Four M4 × 30 socket screws hold a carbon propeller on a drone's motor, and this piece lies between their heads and the propeller's flat hub. The hub is 42 mm across with a 10 mm bore, and the screws stand on a 23 mm circle about the rotor's axis. Their threads start 18 mm below the hub's top face and need 10 mm of screw. The heads are 7 mm wide and 4 mm high; each screw pulls with about 2.5 kN. The motor's shaft ends 2 mm below the hub's top. Up to 10 N m passes through the clamped faces at 4,000 rpm, in rain and spray. Yearly need: 1,800.

A screw head alone would press on about 25 mm² of carbon, with 2,500/25 = 100 MPa. A disc of 40 mm, just inside the hub's edge, spreads the four screws' 10 kN over about 1,110 mm², or 9 MPa.

The screws' length sets the seat for the heads: 30 − 18 − 10 leaves 2 mm under each. A 2 mm disc would be too limp to spread the load, so I make it 5 mm thick and sink the heads 3 mm, in 7.5 mm counterbores. They stand 1 mm proud. Shear round a head is 2,500/(π × 7 × 2) = 57 MPa, which 6061-T6 bears.

The disc is turned, which keeps it round and balanced at speed, then drilled and counterbored on the mill, tumbled, and last anodised and sealed, with a coat of 15 to 20 µm. Bare aluminium clamped against carbon would corrode in the rain and spray, and the screws could lose their pull. The screw holes are 4.5 mm. The shaft stops short of the disc, so the centre needs no large opening; there is a 5 mm bore. The upper rim has a 1.5 mm chamfer.

The part in build123d (millimetres):

```python
"""Hub washer."""

import math
from build123d import *

CLEAR = {3: 3.4, 4: 4.5, 5: 5.5}  # ISO 273 medium
PROP_PCD = 23
WASHER_D = 40
WASHER_T = 5
WASHER_SINK = 3
WASHER_SINK_D = 7.5
UP = (Align.CENTER, Align.CENTER, Align.MIN)


def bolt_circle(pcd, count=4, start=45):
    return [(pcd / 2 * math.cos(a), pcd / 2 * math.sin(a)) for a in (math.radians(start + 360 * k / count) for k in range(count))]


def ring(outside, bore, height):
    with BuildPart() as part:
        Cylinder(outside / 2, height, align=UP)
        Hole(bore / 2)
    return part.part


WASHER_BORE, WASHER_CHAMFER = 5, 1.5

with BuildPart() as washer:
    add(ring(WASHER_D, WASHER_BORE, WASHER_T))
    chamfer(washer.edges().group_by(Axis.Z)[-1].sort_by(SortBy.RADIUS)[-1], WASHER_CHAMFER)
    with Locations(*[(x, y, WASHER_T) for x, y in bolt_circle(PROP_PCD)]):
        CounterBoreHole(CLEAR[4] / 2, WASHER_SINK_D / 2, WASHER_SINK)

result = washer.part
```
